Carrier for a robotic fish's drive, under water, ten a year. x runs forward from the tail root, z up from the centre line, y toward the near side.

- Rails: inner faces z = ±64, 6 mm slots. Bulkhead: front face x = 13.
- Crankshaft: 8 mm, along y at (144, -8). Its 10 mm bush lies from y = -22.5 to -27, with a 15 mm flange on to y = -28; a 28 mm crank hub turns beyond, and fingers must not get between hub and servo.
- Pinion hub: 16 mm, down to y = 3.
- Servo: 33.5 × 58.5 × 43 mm, axis (176.8, 0.2), top 13.8 mm above it, front y = 5, 22 mm disc, M2.5 holes at ±13, +9.5 and -40.
- Gear cover: on y = 10, 3 mm dowels at (176, 52) and (176, -54), M4 at (162, 26), (188, 25), (122.8, 3.3). Two more M4 screws, at (166, -74) and (186, -74), clamp it to the lower rail.
- A 3 mm lead passes at y = -17.

Tendons pull the shaft aft with 28 N. Stall: 3.7 N m at the crankshaft, after the 27:18 gears.

Servo bay, bush tube and bracing have to stay in line, so they are one PETG print, with the cover's face on the bed. Printed holes scatter too much for gears; the seats for bush, servo disc and dowels are reamed.

Tongues 5.7 mm wide reach 2.4 mm into both rails' slots, and the mount slides in along them. So the tongues bear none of the tendons' pull: the cover's two screws in the lower rail hold the mount, and a brace backs it. The brace is 28 mm wide, rises at 28° from the shaft to the corner of upper rail and bulkhead, and stops 0.2 mm short of the bulkhead; it bears once the mount has given that much.

The body is 20 mm deep. Pockets of 18 mm save plastic behind a 2 mm skin, with walls of 2.8 to 3 mm; the brace's pocket can hold foam. Round the shaft, and for 34 mm along the brace, it stays solid.

A ring of 14.8 mm inner radius surrounds the hub with a 0.8 mm gap, which closes the nip. A 6 mm slot drains it. Two snap clips hold the lead.

The part in FreeCAD (millimetres):

```python
"""Motor mount. Stands between the rails on two tongues; its brace backs it against the tendons' pull, at the corner of rail and bulkhead.

Drawn lying on its side: X forward, Y up (the brief's z), and Z toward the near side (the brief's y)."""

import math
import FreeCAD as App
import Part
from FreeCAD import Vector

CLEAR = {2: 2.4, 2.5: 2.9, 3: 3.4, 4: 4.5}  # clearance holes, ISO 273 medium
LEAD_IN = 0.5
WALL = 3  # every print is solid; the big ones have pockets that flood and drain, or hold foam
PROFILE = 20
SLOT = 6
FACE = PROFILE / 2
RAIL_Z = 74
RAIL_START = 13
RAIL_INNER = RAIL_Z - FACE
CRANK_AT = (144, -8)
MODULE = 1.5
WHEEL_TEETH = 27
PINION_TEETH = 18
GEAR_LINE = 14  # slope from the crankshaft to the servo
GEAR_OUT = 11  # inner face of the teeth
SERVO_W, SERVO_H, SERVO_D, SERVO_END, SERVO_FRONT = 33.5, 58.5, 43, 13.75, 5
SERVO_HOLES = [(x, y) for x in (-13, 13) for y in (9.5, -40)]
SERVO_SOCKETS = [(-8, 17), (-30, 31)]
DISC_D = 22
DISC_T = 3
SHAFT_D = 8
PIN_D = 3
PINION_HUB_D, PINION_HUB_L = 16, 8
WHEEL_HUB_D = DISC_D
DISC_SEAT = DISC_D + 0.2
MOUNT_X0, MOUNT_X1, TONGUE_H, CASE_R, TUBE_R, BRACE_W, BRACE_SLOPE = 156, 197, 2.5, 20, 8, 28, 28
CASE_OUT = 27
SEAT_D = 10
SEAT_L = 4.5
DRAIN_W = 6
BOSS_D = 9
POCKET_TOP = 33
POCKET_DEEP = 18
BRACE_SOLID = 34
COVER_DOWELS, DOWEL_IN, DOWEL_SEAT = [(176, 52), (176, -54)], 7, PIN_D - 0.03
LUGS, LUG_OUT = [((120, 13), -10), ((177, 20), 0)], SERVO_SOCKETS[0][1]  # clips of the grey lead
HUB_R = 14
SERVO_BACK = SERVO_D - SERVO_FRONT
SHROUD_IN = HUB_R + 0.8
SHROUD_R = 17.5
EYE_X = RAIL_START / 2
THIN_LEAD_D = 3


def sin(degrees):
    return math.sin(math.radians(degrees))


def cos(degrees):
    return math.cos(math.radians(degrees))


def polar(radius, angle, centre=(0, 0)):
    return centre[0] + radius * cos(angle), centre[1] + radius * sin(angle)


def bearing(a, b):
    return math.degrees(math.atan2(b[1] - a[1], b[0] - a[0]))


SERVO_AT = polar(MODULE * (WHEEL_TEETH + PINION_TEETH) / 2, GEAR_LINE, CRANK_AT)
CRANK_ANGLE = bearing((EYE_X, 0), CRANK_AT) + 90  # mid-stroke: the throws stand square to the line from the tendons' eyes to the crankshaft
COVER_SCREWS = [(162, 26), (188, 25), polar(24, 180 - BRACE_SLOPE, CRANK_AT)]


def placed(shape, spot, angle, z=0):
    """The shape turned about Z, then moved to the spot."""
    return shape.rotated(Vector(0, 0, 0), Vector(0, 0, 1), angle).translated(Vector(spot[0], spot[1], z))


def block(x0, x1, y0, y1, z0, z1, radius=0):
    """A box between these limits, its upright edges rounded."""
    box = Part.makeBox(x1 - x0, y1 - y0, z1 - z0, Vector(x0, y0, z0))
    if radius:
        box = box.makeFillet(radius, [e for e in box.Edges if e.BoundBox.ZLength > (z1 - z0) / 2])
    return box


def rounds(spots, d, z0, z1):
    return [Part.makeCylinder(d / 2, z1 - z0, Vector(x, y, z0)) for x, y in spots]


def seats(spots, d, z0, z1, mouth=LEAD_IN):
    """Holes from z0 toward z1, with a lead-in."""
    tools = []
    for x, y in spots:
        start, way = Vector(x, y, z0), Vector(0, 0, z1 - z0)
        tools.append(Part.makeCylinder(d / 2, abs(z1 - z0), start, way))
        tools.append(Part.makeCone(d / 2 + mouth, d / 2, mouth, start, way))
    return tools


def brace_float():
    foam = block(BRACE_SOLID, 170, WALL - BRACE_W / 2, BRACE_W / 2 - WALL, -FACE, POCKET_DEEP - FACE)
    foam = placed(foam, CRANK_AT, 180 - BRACE_SLOPE)
    return foam.common(block(RAIL_START + WALL, MOUNT_X0, 0, RAIL_INNER - WALL, -FACE, POCKET_DEEP - FACE))


top, rear, (x, z) = RAIL_INNER - 0.1, RAIL_START + 0.2, SERVO_AT

brace = placed(block(0, 170, -BRACE_W / 2, BRACE_W / 2, -FACE, FACE), CRANK_AT, 180 - BRACE_SLOPE)
brace = brace.common(block(rear, MOUNT_X1, -top, top, -FACE, FACE))
plate = block(MOUNT_X0, MOUNT_X1, -top, top, -FACE, FACE)
tongues = block(MOUNT_X0, MOUNT_X1, -top - TONGUE_H, top + TONGUE_H, 0.15 - SLOT / 2, SLOT / 2 - 0.15)
tongues = tongues.makeChamfer(LEAD_IN, [e for e in tongues.Edges if e.CenterOfMass.x > MOUNT_X1 - 0.01 and e.BoundBox.YLength > top])
mount = plate.fuse([brace, tongues] + rounds([CRANK_AT], 2 * CASE_R, -FACE, FACE)).removeSplitter()

pocket_end = POCKET_DEEP - FACE
upper = block(MOUNT_X0 + WALL, MOUNT_X1 - WALL, POCKET_TOP, top - WALL, -FACE, pocket_end, 2)
upper = upper.cut(rounds(COVER_DOWELS[:1], BOSS_D, -FACE, pocket_end))
lower = block(MOUNT_X0 + WALL, MOUNT_X1 - WALL, WALL - top, z + SERVO_END - SERVO_H - WALL, -FACE, pocket_end, 2)
boss_x, boss_y = COVER_DOWELS[1]
lower = lower.cut(block(boss_x - BOSS_D / 2, boss_x + BOSS_D / 2, boss_y - BOSS_D, boss_y + BOSS_D, -FACE, pocket_end))
mount = mount.cut([upper, lower, brace_float()])

tube = rounds([CRANK_AT], 2 * TUBE_R, -CASE_OUT, -FACE)

# the shroud closes the nip between the far crank's hub and the servo
shroud = rounds([CRANK_AT], 2 * SHROUD_R, -SERVO_BACK, -FACE)[0]
drain = block(-2 * SHROUD_R, 0, -DRAIN_W / 2, DRAIN_W / 2, -SERVO_BACK, -FACE)  # drain, and the way in for the drive pin
shroud = shroud.cut(rounds([CRANK_AT], 2 * SHROUD_IN, -SERVO_BACK, -FACE) + [placed(drain, CRANK_ANGLE and CRANK_AT, CRANK_ANGLE)])

lugs = []
for spot, angle in LUGS:
    lug = block(-3, 3, -4, 4, -4, LUG_OUT - FACE)
    lead = Part.makeCylinder(THIN_LEAD_D / 2 + 0.1, 6, Vector(-3, 0, 0), Vector(1, 0, 0))
    points = [(-THIN_LEAD_D / 2 - 0.4, -4), (THIN_LEAD_D / 2 + 0.4, -4), (THIN_LEAD_D / 2 - 0.4, 0), (0.4 - THIN_LEAD_D / 2, 0)]
    mouth = Part.Face(Part.makePolygon([Vector(-3, a, b) for a, b in points + points[:1]])).extrude(Vector(6, 0, 0))  # the lead snaps in here
    lugs.append(placed(lug.cut([lead, mouth]), spot, angle, -LUG_OUT))

mount = mount.fuse(tube + [shroud] + lugs).removeSplitter()

mount = mount.cut(block(x - SERVO_W / 2 - 0.2, x + SERVO_W / 2 + 0.2, z + SERVO_END - SERVO_H - 0.2, z + SERVO_END + 0.2, -SERVO_BACK, SERVO_FRONT))
screws = [(x + a, z + b) for a, b in SERVO_HOLES]
for tools in (
    rounds([SERVO_AT], DISC_SEAT, SERVO_FRONT, FACE),  # reamed; it centres the servo by its disc
    rounds([SERVO_AT], WHEEL_HUB_D + 2, SERVO_FRONT + DISC_T - 0.5, FACE),
    rounds(screws, CLEAR[2.5], SERVO_FRONT, FACE),
    rounds(screws, 5, FACE - 2.5, FACE),
    rounds([CRANK_AT], SHAFT_D + 1, -CASE_OUT, FACE),
    rounds([CRANK_AT], PINION_HUB_D + 3, GEAR_OUT - PINION_HUB_L - 1, FACE),
    seats([CRANK_AT], SEAT_D, -CASE_OUT, SEAT_L + 1.5 - CASE_OUT),  # H7, for the bush
    rounds(COVER_SCREWS, 5, FACE - 12, FACE),  # for M4 inserts
    seats(COVER_DOWELS, DOWEL_SEAT, FACE, FACE - DOWEL_IN, 0.3),
):
    mount = mount.cut(tools)

result = mount.removeSplitter()
Part.show(result)
```
